Rollers on a pool cleaner's bumper strap let it slide along walls and out of corners instead of rubbing. Each one is threaded over the end of a 5 × 10 mm strap and turns on two round lands, 10.7 mm across and centred 7.5 mm either side of its middle; it has to pass over a pair of stops, 13 mm over their tips and 2 mm thick, and then stay between stop faces 23.1 mm apart. It must stand at least 5 mm proud of the stops, may be up to 30 mm across, and runs in chlorinated or salt water with no load beyond light knocks. With three on each cleaner, 60,000 are needed a year.

To stay on without a clip, the roller has to change shape: its bore must open from 11.2 to 13 mm across the stops and then close again. That calls for an elastomer, so it is a one-piece bead of TPU, which is also kind to pool walls.

It is a ball of 26 mm, cut flat to 22.6 mm long. The ball stands 6.5 mm proud of the stops and can meet a wall at an angle without an edge digging in. The flat ends leave 0.5 mm of play between the stop faces.

The bore is 11.36 mm across at the middle of each land and clears it by 0.66 mm, enough to turn in dirty water. It widens slightly toward both mouths, because a pin from each mould half forms it and they meet in the middle. Parting line and gate lie on the equator. Made whole, the bead needs no joining step, which counts at 60,000 a year.

The model, in OpenSCAD:

```openscad
// Roller. A bead along z, of TPU, so that it stretches over the strap's stops.

$fn = 96;
eps = 0.01;

CORE_DRAFT = 0.6;
ROLLER_D = 26;
ROLLER_LENGTH = 22.6;
ROLLER_BORE = 11.2;

bore = ROLLER_BORE / 2;
half = ROLLER_LENGTH / 2;

// Half section of the bore, narrowest in the middle and open past both ends.
module bore_section() {
    end = half + eps;
    mouth = bore + end * tan(CORE_DRAFT);
    polygon([
        [-eps, -end], [mouth, -end], [bore, 0], [mouth, end], [-eps, end]
    ]);
}

module roller() {
    rotate_extrude()
        difference() {
            intersection() {
                circle(d = ROLLER_D);
                translate([0, -half])
                    square([ROLLER_D / 2 + eps, ROLLER_LENGTH]);
            }
            bore_section();
        }
}

roller();
```
